The floor of a control box has a cable window, and this cover closes it from below. For now one earth lead passes through it; a later order may need other cables.
- Window: 100 x 40, corners 4, which is the datum.
- Floor holes for M4: at (±57, ±27) from the window's centre, with nuts inside.
- Between cover and floor lies a rubber gasket 1.5 thick, to be squeezed by about 0.25.
- The lead runs in a rubber grommet for an 8 mm hole, at the centre.
- Bars under the box leave room from x = -80 to 80.
- The cover must be earthed through its screws.
- Dry room, no load but the cable. The shop needs 10 a year.

A flat plate is enough, and a plain one is cheap to cut again with other holes when the cables change. It is laser-cut from 1.5 mm DC01, so a new pattern needs no tool.

The outline is 128 x 68, a rim of 14 mm round the window. That puts the four 4.5 holes in the middle of the rim, with rubber on both sides of each screw. The screws are 114 mm apart along the long edges, so the plate bows a little between them. In a dry room that light seal is enough.

The finish is zinc plating, not paint, because the plate is earthed through its screw heads and paint would insulate them. Corners are rounded to 4 mm, and the cut edges are tumbled before plating so that they don't hurt hands or cable.

The part in build123d (millimetres):

```python
"""Gland plate."""

from build123d import *

UP = (0, 0, 1)
SIDES = (-1, 1)
CUT = Mode.SUBTRACT
CLEARANCE = {2: 2.4, 2.5: 2.9, 3: 3.4, 4: 4.5, 5: 5.5, 6: 6.6}
HATCH_W = 100
HATCH_D = 40
HATCH_RIM = 14
HATCH_T = 1.5
GROMMET_D = 8
HATCH_HOLES = [((HATCH_W + HATCH_RIM) / 2 * i, (HATCH_D + HATCH_RIM) / 2 * j) for i in SIDES for j in SIDES]


def about(size, middle=0):
    return middle - size / 2, middle + size / 2


def facing(way, *points):
    """Work planes at these points that look the given way."""
    return Locations(*[Plane(point, z_dir=way) for point in points])


def rod(d, length, start=(0, 0, 0), way=UP, mode=Mode.ADD):
    with facing(way, start):
        Cylinder(d / 2, length, align=(Align.CENTER, Align.CENTER, Align.MIN), mode=mode)


def shape(corners, plane=Plane.XY):
    """A sketch through corners (u, v), or (u, v, radius) where one is rounded."""
    with BuildSketch() as flat:
        Polygon(*[c[:2] for c in corners], align=None)
        for u, v, radius in (c for c in corners if len(c) == 3):
            fillet(flat.vertices().sort_by_distance((u, v, 0))[0], radius)
    return plane * flat.sketch


def slab(corners, plane, thickness, mode=Mode.ADD):
    extrude(shape(corners, plane), thickness, dir=plane.z_dir, mode=mode)


def oblong(us, vs, radius=0):
    return [(u, v, radius) if radius else (u, v) for u, v in ((us[0], vs[0]), (us[1], vs[0]), (us[1], vs[1]), (us[0], vs[1]))]


HATCH_OUTLINE = oblong(about(HATCH_W + 2 * HATCH_RIM), about(HATCH_D + 2 * HATCH_RIM), 4)
thickness = HATCH_T
opening = lambda: rod(GROMMET_D, HATCH_T, mode=CUT)

with BuildPart() as plate:
    slab(HATCH_OUTLINE, Plane.XY, thickness)
    with Locations(*HATCH_HOLES):
        rod(CLEARANCE[4], thickness, mode=CUT)
    opening()

result = plate.part
```
